A stacking robot's head is a hollow shell in two halves, and this is the rear one; the front half carries a printed face that no seam may cross. With the centre of the neck face as datum, the halves meet on the upright plane running from side to side, where the front's rim has a rebate 0.8 mm deep inside a 0.65 mm lip, and a neck plate 33 mm across and 1.5 mm thick closes the opening below. The neck has no pin, and its magnets centre the head only to about 3 mm. Raised arms swing past with their inner faces at least 29 mm from the neck's axis, at least 32 mm from it at 13 mm above the neck face, and at least 38 mm at 22 mm above. The crown takes 110 N, the head falls 850 mm onto a hard floor, water must stay out, and 100,000 are made a year.

A ball spreads a blow from any side, so the head is a sphere of 56 mm, cut flat 22 mm below its centre. Its 28 mm radius reaches 31 mm when the head sits 3 mm off centre, past the arms' 29 mm line, but beside the ball's middle they stand 38 mm out, and at the closest, 13 mm above the neck face, the ball reaches 29.5 mm and they stand 32 mm out, which leaves over 2 mm.

The shell is injection moulded in ABS with a 1.5 mm wall to keep it light. The wall thickens to 2 mm at the rim, because the joint needs it: a tongue 1.2 mm thick and 0.8 mm high enters the front's rebate with 0.15 mm of play, and a 0.3 mm bead on it melts in ultrasonic welding. The seam passes over the crown and down the sides, clear of the face. The flat at the neck stops the halves from being welded turned against each other.

The neck has a recess of 33.5 mm and a ledge of 30.4 mm bore for the plate, which is welded across both halves. Ledge and rim are coned by 4 degrees to leave the mould.

The model, in build123d:

```python
"""Head back.

The origin is the ball's centre, 22 mm above the neck face; y points up, z to the back of the head, and the halves meet on z = 0.
"""

import math
from functools import cache
from build123d import *

WALL = 1.5  # head and neck plate
THICK_WALL = 2.0  # the rim of the head, which carries the step joint
DRAFT = 0.5  # degrees, unless a call gives its own
CORE_DRAFT = 1  # degrees, inside the thickened rim
INNER_R, ROOT_R = 0.6, 0.4  # least corner radii: of the shell's room and the weld bead, and where the room meets the ledge
PLAY = 0.15  # a side, between the tongue and the front's lip
LEAD_IN = 0.3  # chamfer of the neck plate
BEAD_H, BEAD_TIP, BEAD_FLANK = 0.3, 0.15, 30  # energy director of 60 degrees
TONGUE, STEP_H = 1.2, 0.8  # step joint along the seam between the halves
SEAM_END = 0.75  # at the neck face the step turns in at this depth, so that its bead runs on under the neck plate's
PLATE_R = 16.5  # a plate does not enter the small parts cylinder of EN 71-1, 31.7 across
CROWN = 0.15
PLATE_PLAY = 0.25  # a side; welding the halves together takes BEAD_H / 2 of it
SEAT_R, SEAT_T = 15.2, 1.1  # the ledge that a plate is welded on: its bore and thickness
SEAT_DRAFT = 4  # ledge and rim are shallow cones, which leave a half shell's mould
HEAD_R = 28
HEAD_RISE = 22  # centre above the flat neck
SEAT_SLOPE = math.tan(math.radians(SEAT_DRAFT))
BEAD_ROOT = BEAD_TIP + 2 * BEAD_H * math.tan(math.radians(BEAD_FLANK))
STEP_LIP = THICK_WALL - TONGUE - PLAY
TONGUE_LINE = THICK_WALL - TONGUE / 2
LEDGE = WALL + BEAD_H
PLATE_BEAD_R = PLATE_R - LEAD_IN - BEAD_ROOT
RECESS_R = PLATE_R + PLATE_PLAY
RIM_DEPTH = CROWN + BEAD_H  # the weld sinks a plate's edge flush with the rim
HEAD_ENDS = [((0, -HEAD_RISE), 90)]


def inset(outline, by, least_r=0):
    """The outline drawn inward, with no corner tighter than least_r."""
    with BuildSketch() as inner:
        add(outline)
        offset(amount=-by - least_r)
        if least_r:
            offset(amount=least_r)
    return inner.sketch


def disc(d):
    with BuildSketch() as plan:
        Circle(d / 2)
    return plan.sketch


def tapered(plan, start, end, angle=DRAFT):
    """The plan drawn from the height start to the height end, narrowing on its way."""
    with BuildPart() as prism:
        extrude(plan.moved(Pos(0, 0, start)), amount=end - start, dir=(0, 0, 1))
        draft(prism.faces().filter_by(Axis.Z, reverse=True), Plane((0, 0, start), z_dir=(0, 0, end - start)), angle)
    return prism.part


def bead(outline, line, root, tip):
    """A ridge that follows the outline, line inside it."""
    with BuildPart() as ridge:
        add(tapered(inset(outline, line - BEAD_ROOT / 2, INNER_R), root, tip, BEAD_FLANK))
        add(tapered(inset(outline, line + BEAD_TIP / 2, BEAD_TIP + BEAD_ROOT / 2), tip, root, BEAD_FLANK), mode=Mode.SUBTRACT)
    return ridge.part


def half_turn(section):
    """Half a turn of the section about y."""
    with BuildSketch() as side:
        add(section)
        split(bisect_by=Plane.YZ)
    with BuildPart() as body:
        revolve(side.sketch, Axis.Y.reverse(), 180)
    return body.part


def across(corners):
    """A figure that is symmetric about x, from the (depth, radius) corners of one side."""
    with BuildSketch() as figure:
        Polygon(*[(depth, -r) for depth, r in corners], *corners[::-1], align=None)
    return figure.sketch


def shell_room(section, ends, wall):
    """The room inside a shell's section, which leaves a ledge at each end."""
    reach, under = section.bounding_box().size.X / 2, LEDGE + SEAT_T
    collar = across([(0, reach), (under + SEAT_SLOPE * (reach - SEAT_R), reach), (under, SEAT_R)])
    with BuildSketch() as room:
        add(inset(section, wall, INNER_R))
        with Locations([Location(*end) for end in ends]):
            add(collar, mode=Mode.SUBTRACT)
    return inset(room.sketch, 0, ROOT_R)


def with_seats(section, ends):
    """The section, with the rim, recess and bore for a plate at each end."""
    reach = section.bounding_box().size.X / 2
    mouth = across([
        (-WALL, reach),
        (RIM_DEPTH + SEAT_SLOPE * (reach - RECESS_R), reach),
        (RIM_DEPTH, RECESS_R),
        (LEDGE - SEAT_SLOPE * (RECESS_R - PLATE_BEAD_R), RECESS_R),
        (LEDGE + SEAT_SLOPE * (PLATE_BEAD_R - SEAT_R), SEAT_R),
        (LEDGE + SEAT_T + WALL, SEAT_R),
    ])
    with BuildSketch() as seated:
        add(section)
        with Locations([Location(*end) for end in ends]):
            add(mouth, mode=Mode.SUBTRACT)
    return seated.sketch


def seam_line(section, ends):
    """The outline that the step joint follows."""
    with BuildSketch() as seam:
        add(section)
        with Locations([Location(*end) for end in ends]):
            Rectangle(2 * SEAM_END, 2 * section.bounding_box().size.X, mode=Mode.SUBTRACT)
    return seam.sketch


def with_tongue(shell, seam, beads):
    """The back half: a tongue stands on its rim and carries the weld bead."""
    with BuildPart() as rim:
        extrude(shell.faces().filter_by(Plane.XY).group_by(Axis.Z)[0], amount=STEP_H + 2 * BEAD_H, dir=(0, 0, -1))
    with BuildPart() as tongue:
        extrude(inset(seam, STEP_LIP + PLAY), amount=STEP_H, dir=(0, 0, -1))
        add(beads)
        add(rim.part, mode=Mode.INTERSECT)
    with BuildPart() as back:
        add(shell)
        add(tongue.part)
    return back.part


@cache
def head_section():
    with BuildSketch() as section:
        Circle(HEAD_R)
        split(bisect_by=Plane.XZ.offset(HEAD_RISE), keep=Keep.BOTTOM)
    return section.sketch


@cache
def head_half():
    """A plain ball of WALL, which thickens to THICK_WALL at the seam. The step locates the halves, and its flat at the neck clocks them."""
    with BuildPart() as room:
        add(half_turn(shell_room(head_section(), HEAD_ENDS, WALL)))
        add(tapered(disc(2 * (HEAD_R - THICK_WALL)), 0, HEAD_R, CORE_DRAFT), mode=Mode.INTERSECT)
    with BuildPart() as shell:
        add(half_turn(with_seats(head_section(), HEAD_ENDS)))
        add(room.part, mode=Mode.SUBTRACT)
    return shell.part


seam = seam_line(head_section(), HEAD_ENDS)

result = with_tongue(head_half(), seam, [bead(seam, TONGUE_LINE, -STEP_H, -STEP_H - BEAD_H)])
```
